- A dinosaur's forearm that arches over the right front wheel of a toy car. It doesn't move, but it is among the first things to hit a wall.
- Datum: front axle and the car's mid-plane; distances in mm, sideways ones counted out to the right.
- Wheel: radius 25.5, from 50.5 to 70.5 out, turning freely.
- Shoulder: a 17 mm barrel, 4.5 ahead of the axle and 25.6 above it, with its face at 43.0. In the face is a cross of slots, 14.2 x 2.6, one bar pointing at the axle, and a 5.6 mm bore; both are 2.4 deep. A 2.6 mm screw comes through from the inner side and reaches 6.5 past the bore's floor.
- Claws: one piece with three claws, 5.4 wide at 8.3 pitch, centred 59.5 out. Its flat top lies 31.1 from the axle, square to a line 42 degrees above straight ahead, and a 2.6 mm screw runs up that line.
- 60,000 a year.

The arm must clear a turning wheel, hold its angle after a knock and carry the claws. It is an injection moulded ABS shell with 1.5 mm walls, 24 mm wide, which follows the wheel round from just above straight ahead to past the top. Its lower edge stays at least 3 mm off the tread.

One screw alone would let the arm turn on its shoulder. So a cross of 2.4 mm bars enters the slots by 2.2 mm and takes the twist, while a 5.4 mm boss in the middle receives the screw.

A second boss hangs from the roof on the claws' screw line and clamps their flat top. Notches in the front edge let the three claws out.

The mould opens along the 42 degree line and parts at the lower edge. The shoulder hub points sideways, so it needs the one slide.

The recess round the boss goes 4 mm deep from the hub's face, and the boss and the cross rise from its floor. Between the recess and the arm's inside that floor is about 1.8 mm thick over most of its width, close to the walls. A recess of only 2.5 mm would leave over 3 mm, twice the walls: it would cool slowly, and could sink or hold voids round the screw.

CAD program (build123d, mm):

```python
"""Right arm.

The origin lies on the front axle, 59.5 out from the car's mid-plane. x points in to the mid-plane,
y up and to the rear, and z up the 42 degree line along which the mould opens.
The left arm is built first, with x pointing out, and then mirrored.
"""

import math
from functools import cache
from build123d import *

THIN = 1.5
DRAFT, PIN_DRAFT = 0.8, 0.6
FAR = 300
SIDES = (1, -1)
SEAM_W = 0.8
SEAM_DEPTH = 0.25
SCREW_D = 2.6
PILOT_D = 2.1
BOSS_D = 5.4
ARM_X, ARM_PULL = 59.5, 42
ARM_ROWS = ((2, 42), (26, 43.4), (42, 43), (58, 41), (80, 38.4), (102, 35.6), (122, 32.4))
ARM_SECTION = ((0, 0), (6, 0.6), (10.4, 3.6), (12.1, 9.5), (13.4, 25))
ARM_EDGE = ((6, 70), (15, 41.5), (13, 33), (39, 29.6), (58, 30), (74, 31), (95, 28.8), (114, 29), (124.6, 70))  # (angle, radius)
ARM_NOTCHES = (((5.4, -22), (5.6, -18.6), (8.6, -15.6), (10.2, -19), (10.2, -22)), ((-2.9, -22), (-2.8, -18.2), (0, -15.8), (2.8, -18.2), (2.9, -22)))  # where the claws come out
ARM_SEAM, ARM_PANEL = 9, (0, -1, 9, 12)
ARM_CHEVRON = ((0, 19.6), (3.8, 19.2), (7.6, 13.6), (8, 17), (5, 21.6), (0, 23.2))
CLAW_PLATE = 29.6
SHOULDER_R, SHOULDER_LEAN, SHOULDER_D = 26, 10, 17  # from the axle to the shoulder barrel
SHOULDER_OUT = 43
SHOULDER_SEAT = 40.6
KEY_L, KEY_W = 14, 2.4  # the cross that clocks the arm on its shoulder


def turned(radius, angle):
    return radius * math.cos(math.radians(angle)), radius * math.sin(math.radians(angle))


def slope(angle):
    return math.tan(math.radians(angle))


def both_sides(half):
    """A whole outline from its half on +x."""
    return (*half, *((-p[0], *p[1:]) for p in half[::-1] if p[0]))


def outline(points, plane=Plane.XY):
    """A closed polygon as a face that looks along the plane's normal."""
    area = sum(a[0] * b[1] - a[1] * b[0] for a, b in zip(points, (*points[1:], points[0])))
    return Face(Wire.make_polygon([plane.from_local_coords(p) for p in (points if area > 0 else points[::-1])]))


def beside(points, by, closed=True):
    """The line that runs at a distance to the left of the given one."""
    points, out = [Vector(p) for p in points], []
    for k, p in enumerate(points):
        ways = [(b - a).normalized() for a, b, there in ((points[k - 1], p, k or closed), (p, points[(k + 1) % len(points)], k + 1 < len(points) or closed)) if there]
        middle = (ways[0] + ways[-1]).normalized()
        out.append((p.X - middle.Y * by / middle.dot(ways[0]), p.Y + middle.X * by / middle.dot(ways[0])))
    return out


def inside(points, by):
    area = sum(a[0] * b[1] - a[1] * b[0] for a, b in zip(points, (*points[1:], points[0])))
    return beside(points, math.copysign(1, area) * by)


def ribbon(line, width=SEAM_W):
    return (*beside(line, width / 2, False), *beside(line, -width / 2, False)[::-1])


def oblong(x, y, length, width):
    return ((x - length / 2, y - width / 2), (x + length / 2, y - width / 2), (x + length / 2, y + width / 2), (x - length / 2, y + width / 2))


def prism(points, start, end, draft=0.0, plane=Plane.XY):
    """The outline drawn from start to end along the plane's normal; with draft it narrows on its way."""
    if not draft:
        return Solid.extrude(outline(points, plane.offset(start)), plane.z_dir * (end - start))
    low = [plane.from_local_coords((*p, start)) for p in points]
    high = [plane.from_local_coords((*p, end)) for p in inside(points, abs(end - start) * slope(draft))]
    sides = [(low[k - 1], low[k], high[k], high[k - 1]) for k in range(len(low))]
    return Solid(Shell([Face(Wire.make_polygon(corners)) for corners in (low, high, *sides)]))


def across(points, start=-FAR, end=FAR, draft=0.0):
    """A side view (y, z), drawn along x."""
    return prism(points, start, end, draft, Plane.YZ)


def under(line):
    """All that lies below a line of the side view."""
    return across(((-FAR, line[0][1]), *line, (FAR, line[-1][1]), (FAR, -FAR), (-FAR, -FAR)))


def post(u, v, d, start, end, draft=DRAFT, plane=Plane.XY):
    """A round boss or core pin, d across at start; with draft it narrows towards its end."""
    seat = Plane(plane.from_local_coords((u, v, start)), z_dir=plane.z_dir * (end - start))
    high = abs(end - start)
    return Solid.make_cone(d / 2, d / 2 - high * slope(draft), high, seat) if draft else Solid.make_cylinder(d / 2, high, seat)


def stud(y, z, d, start, end, draft=DRAFT):
    """A post along x."""
    return post(y, z, d, start, end, draft, Plane.YZ)


def pilot(u, v, start, end, plane=Plane.XY):
    """A tapping screw's cored hole, with a lead-in."""
    return post(u, v, PILOT_D + 0.07, start, end, PIN_DRAFT, plane).fuse(post(u, v, SCREW_D + 0.2, start, start + math.copysign(0.5, end - start), 45, plane))


def inset(rings, wall):
    """The points of a loft's sections, each moved inwards until all faces that meet there lie one wall further in."""
    count, last = len(rings[0]), len(rings) - 1
    middles = [sum(ring, Vector()) / count for ring in rings]
    fans = [sum(((a - m).cross(b - m) for a, b in zip(ring, ring[1:] + ring[:1])), Vector()).normalized() for ring, m in zip(rings, middles)]
    hand = math.copysign(1, fans[0].dot(middles[1] - middles[0]))
    moved = []
    for i, ring in enumerate(rings):
        moved.append([])
        for j, p in enumerate(ring):
            normals = [(rings[i + a][j] - p).cross(ring[(j + b) % count] - p).normalized() * (a * b * hand) for a in SIDES if 0 <= i + a <= last for b in SIDES]
            normals += [fans[i] * (hand if i == 0 else -hand)] * (2 if i in (0, last) else 0)
            u, v, w = (sum((n * n.dot(axis) for n in normals), axis * 0.03) for axis in (Vector(1, 0, 0), Vector(0, 1, 0), Vector(0, 0, 1)))
            push = sum(normals, Vector()) * wall
            moved[-1].append(p + Vector(push.dot(v.cross(w)), push.dot(w.cross(u)), push.dot(u.cross(v))) / u.dot(v.cross(w)))
    for i in (0, last):
        middle = sum(moved[i], Vector()) / count
        moved[i] = [p - fans[i] * (p - middle).dot(fans[i]) for p in moved[i]]
    return moved


@cache
def lofted(wall, rows, smooth=(), breaks=(), mirrored=True):
    rings = inset([[Vector(p) for p in (both_sides(row) if mirrored else row)] for row in rows], wall)
    count = len(rings[0])
    corners = [j for j in range(count) if (min(j, count - j) if mirrored else j) not in smooth]
    steps = [sum((ring[(j + 1) % count] - ring[j]).length for ring in rings) for j in range(count)]
    sections = []
    for ring in rings:
        edges = []
        for a, b in zip(corners, (*corners[1:], corners[0] + count)):
            points = [ring[j % count] for j in range(a, b + 1)]
            run = [sum(steps[k % count] for k in range(a, j)) for j in range(a, b + 1)]
            edges.append(Edge.make_spline(points, parameters=[s / run[-1] for s in run]) if b > a + 1 else Edge.make_line(*points))
        sections.append(Wire(edges))
    ends = (0, *breaks, len(rings) - 1)
    faces = [face for a, b in zip(ends, ends[1:]) for face in Shell.make_loft(sections[a:b + 1]).faces()]
    return Solid(Shell([Face(sections[0]), *faces, Face(sections[-1])]))


def skin(form, wall=0.0):
    """A solid lofted through the form's rows, one wall inside their surface.
    It is creased along the points that aren't "smooth", and across the rows named in "breaks"."""
    return lofted(wall, **form)


def shallow(tools, floor):
    """What the tools have outside floor: cutters for panel lines and recesses that follow a curved face."""
    return [solid for tool in tools for solid in tool.cut(floor).solids()]


def left_and_right(shapes):
    return [*shapes, *(shape.mirror(Plane.YZ) for shape in shapes)]


def round_axle(angle, radius):
    return turned(radius, angle - ARM_PULL)[::-1]


def arm_skin(wall=0.0):
    return skin(dict(smooth=(0, 1, 2, 3), breaks=(1,), rows=tuple(tuple((x, *round_axle(angle, radius - depth)) for x, depth in ARM_SECTION) for angle, radius in ARM_ROWS)), wall)


def arm_edge(lift=0.0):
    return under([(y, z + lift) for y, z in (round_axle(*point) for point in ARM_EDGE)])


@cache
def make_left_arm():
    hub = round_axle(90 - SHOULDER_LEAN, SHOULDER_R)
    bars = [[(hub[0] + u, hub[1] + v) for u, v in (round_axle(angle - SHOULDER_LEAN, s * KEY_L / 2) for s in SIDES)] for angle in (0, 90)]
    face, floor = SHOULDER_OUT + 0.1 - ARM_X, SHOULDER_OUT + 4.1 - ARM_X  # the recess is so deep that the hub's floor is little thicker than the walls
    lines = [prism(oblong(0, ARM_SEAM, 40, SEAM_W), 33, 60), prism(oblong(*ARM_PANEL), 35, 60), prism(both_sides(ARM_CHEVRON), 26, 60)]
    with BuildPart() as arm:
        add(arm_skin())
        add(shallow(lines, arm_skin(SEAM_DEPTH + 0.1)), mode=Mode.SUBTRACT)
        add([arm_edge(), *left_and_right([prism(ARM_NOTCHES[0], 20, 60)]), prism(ARM_NOTCHES[1], 20, 60)], mode=Mode.SUBTRACT)
        add(stud(*hub, SHOULDER_D, face, face + 8.4, -DRAFT))
        add([arm_skin(THIN), stud(*hub, KEY_L - 0.4, face, floor)], mode=Mode.SUBTRACT)
        add([stud(*hub, BOSS_D, floor, SHOULDER_SEAT - ARM_X, PIN_DRAFT), *(across(ribbon(bar, KEY_W), floor, SHOULDER_SEAT + 0.2 - ARM_X, PIN_DRAFT) for bar in bars)])
        add(pilot(*hub, SHOULDER_SEAT - ARM_X, SHOULDER_SEAT - ARM_X + 7.2, Plane.YZ), mode=Mode.SUBTRACT)
        add(post(0, 0, BOSS_D, CLAW_PLATE + THIN, 42.2, -PIN_DRAFT))
        add(pilot(0, 0, CLAW_PLATE + THIN, 41), mode=Mode.SUBTRACT)
    return arm.part


left = make_left_arm()

with BuildPart() as right:
    add(mirror(left, Plane.YZ, mode=Mode.PRIVATE))

result = right.part
```
